Two track rollers ride on a rocking bogie. Each needs a bracket that straddles it and holds both ends of its fixed shaft. There are four to a base, so 800 a year.

Use the roller's axis as datum. The roller is 120 mm across. Shaft and shims together need 194 mm between the bracket's inner faces, and an M14 screw enters the shaft from each side. Seats 88 mm wide and 8 thick go on the inner faces, from 14 to 58 mm above the axis. The bogie's two 10 mm cheeks stand upright, 61 mm either side of the middle, and hold the bracket by its top, which lies 92 mm above the axis. The track's inner face runs 60 mm below. On one side a fixed flange stands 111 mm from the middle.

One roller can carry 11 kN upward and 10 kN sideways, in mud.

Holding both shaft ends and reaching over the roller makes an upside-down U. I bend it from one piece of 10 mm S355, so there are no welds at the corners, where side load bends it most.

With 10 kN sideways, each leg takes 5 kN. If the shaft's ends count as hinges, the moment at the top is 5,000 × 87 mm, and a strip 100 mm wide has a modulus of 1,667 mm³: 261 MPa, under the steel's 355. The upward load adds to this, with 5,500 N on each seat. The track also pushes sideways up to 60 mm below the axis, which tips the roller. The seats' middles are 186 mm apart, so the leg that is pushed outward gets 10,000 × 60 / 186 = 3,200 N more on its seat. These 8,700 N act 27 mm outside the cheek's face and give another 141 MPa. That makes 402 MPa, over the 355, so in S355 a leg could stay bent. The shaft's ends are screwed tight, so they should hold the legs stiffer than hinges would; by how much is to be tested, with both loads at once. I can't count on that yet, so the steel must change to S500MC, which yields at 500 MPa and takes the same bend.

The inside bends have a radius of 20 mm, twice the thickness. Outside, the bracket is 214 mm wide, 4 mm short of the flange. Its top clears the roller by 22 mm, which leaves the cheeks room to grip it from below as well. The legs end 20 mm under the axis, 40 above the track, with 5 mm corners. A 15.5 mm hole in each takes the screw.

CAD program (FreeCAD, mm):

```python
"""Saddle. Bent over a roller, whose axis is y."""

import FreeCAD as App
import Part
from FreeCAD import Vector

ROLLER_Z = 112
BEAM_IN = 97
BEAM_BOTTOM = 92
GUSSET_T = 10
M14_CLEAR = 15.5
SADDLE_W, SADDLE_BEND, SADDLE_TOP = 100, 20, 204  # S355 wants a bend of twice its thickness

top, bottom, outer = SADDLE_TOP - ROLLER_Z, BEAM_BOTTOM - ROLLER_Z, BEAM_IN + GUSSET_T
half = [(outer, top), (outer, bottom), (BEAM_IN, bottom), (BEAM_IN, top - GUSSET_T)]
points = half + [(-y, z) for y, z in reversed(half)]
radii = {0: SADDLE_BEND + GUSSET_T, 3: SADDLE_BEND, 4: SADDLE_BEND, 7: SADDLE_BEND + GUSSET_T}

outline = Part.makePolygon([Vector(-SADDLE_W / 2, y, z) for y, z in points + points[:1]])
part = Part.Face(outline).extrude(Vector(SADDLE_W, 0, 0))
for index, radius in radii.items():
    corner = Vector(0, *points[index])
    bend = [e for e in part.Edges if e.CenterOfMass.distanceToPoint(corner) < 0.001]
    part = part.makeFillet(radius, bend)

# The legs' lower edges along y
lower = [
    e for e in part.Edges
    if abs(e.CenterOfMass.z - bottom) < 0.001 and abs(abs(e.CenterOfMass.x) - SADDLE_W / 2) < 0.001
]
part = part.makeFillet(5, lower)

hole = Part.makeCylinder(M14_CLEAR / 2, 2 * outer + 2, Vector(0, -outer - 1, 0), Vector(0, 1, 0))
result = part.cut(hole)
Part.show(result)
```
